Design the left wall of a laser cutter's lower cabinet, with y from the cabinet's front face, z from the ground and x inward from the wall's outer face. It stands from z = 420 between a front sheet and a rear sheet, both 1.5 mm thick; the rear sheet's outside runs at y = 640 up to z = 686, slopes at 45 degrees to y = 685 at z = 731, and goes on up. A deck rests on the wall at z = 778 with M5 screws at x = 32 and y = 19, 440 and 620, and the upper housing is screwed through the deck with M5 at x = 15 and y = 50, 240 and 430. A 5 mm pin at x = 15, y = 335 locates both. The wall carries about 250 N; 300 a year.

The load is small, so looks and flatness at the corners decide. A 1.5 mm DC01 sheet, laser cut and bent once, is enough.

- **Outline:** it follows the inside of the front and rear sheets, so the wall butts between them for welding. Its two corners at the step are rounded to lie in the rear sheet's bends.
- **Top flange:** the upper edge turns inward 40 mm with its top at z = 778. That width holds both screw rows, at 15 and 32 mm, and stiffens the edge that carries the deck.
- **Holes:** six of 6.4 mm take M5 clinch nuts, since 1.5 mm of sheet is too thin for a thread. One of 5 mm takes the pressed pin. All are cut in the flat blank, so deck and housing are placed by the laser's accuracy and one bend.

The part in CadQuery (millimetres):

```python
"""Left panel.

x runs to the right from the middle of the cabinet, so the wall's outer face lies at x = -460 and inward is +x; y and z are the brief's.
"""

import math

import cadquery as cq

SHEET = 1.5
PLATE = 2
CLINCH_HOLE = {3: 4.2, 4: 5.4, 5: 6.4}
HALF_W, DEPTH, LOW_DEPTH = 460, 685, 640
BASE_Z = 420
STEP_Z = 686
WAIST_Z = 780
DECK_Z = WAIST_Z - PLATE
STEP_TOP = STEP_Z + DEPTH - LOW_DEPTH
DECK_FLANGE = 40
CROSS_Y = (19, 440)
DECK_SCREWS = [(-428, y) for y in (*CROSS_Y, 620)]
WAIST_SCREWS = [(-445, y) for y in (50, 240, 430)]
PILOT_X = 445
PILOT_Y = 335
PILOT_D = 5
ROOT = 5

# The wall's rear edge runs one sheet inside the cabinet's rear line
rise = SHEET * math.tan(math.radians(22.5))
step = (LOW_DEPTH - SHEET, STEP_Z + rise)
step_top = (DEPTH - SHEET, STEP_TOP + rise)
top = DECK_Z - 3 * SHEET
mid_x = -HALF_W + SHEET / 2

wall = (
    cq.Workplane("YZ", origin=(-HALF_W, 0, 0))
    .polyline([
        (SHEET, BASE_Z),
        (LOW_DEPTH - SHEET, BASE_Z),
        step,
        step_top,
        (DEPTH - SHEET, top),
        (SHEET, top),
    ])
    .close()
    .extrude(SHEET)
    .edges(cq.selectors.NearestToPointSelector((mid_x, *step)))
    .fillet(2 * SHEET)
    .edges(cq.selectors.NearestToPointSelector((mid_x, *step_top)))
    .fillet(SHEET)
)

# A folded flange along the top, which carries the deck
flange = (
    cq.Workplane("XZ", origin=(0, DEPTH - SHEET, 0))
    .polyline([
        (-HALF_W + DECK_FLANGE, DECK_Z),
        (-HALF_W, DECK_Z),
        (-HALF_W, DECK_Z - ROOT),
        (-HALF_W + SHEET, DECK_Z - ROOT),
        (-HALF_W + SHEET, DECK_Z - SHEET),
        (-HALF_W + DECK_FLANGE, DECK_Z - SHEET),
    ])
    .close()
    .extrude(DEPTH - 2 * SHEET)
    .edges(cq.selectors.NearestToPointSelector((-HALF_W, DEPTH / 2, DECK_Z)))
    .fillet(2 * SHEET)
    .edges(cq.selectors.NearestToPointSelector((-HALF_W + SHEET, DEPTH / 2, DECK_Z - SHEET)))
    .fillet(SHEET)
)

panel = (
    wall.union(flange)
    .copyWorkplane(cq.Workplane("XY", origin=(0, 0, DECK_Z)))
    .pushPoints(DECK_SCREWS + WAIST_SCREWS)
    .circle(CLINCH_HOLE[5] / 2)
    .cutBlind(-SHEET)
    .copyWorkplane(cq.Workplane("XY", origin=(0, 0, DECK_Z)))
    .pushPoints([(-PILOT_X, PILOT_Y)])
    .circle(PILOT_D / 2)
    .cutBlind(-SHEET)
)

result = panel
```
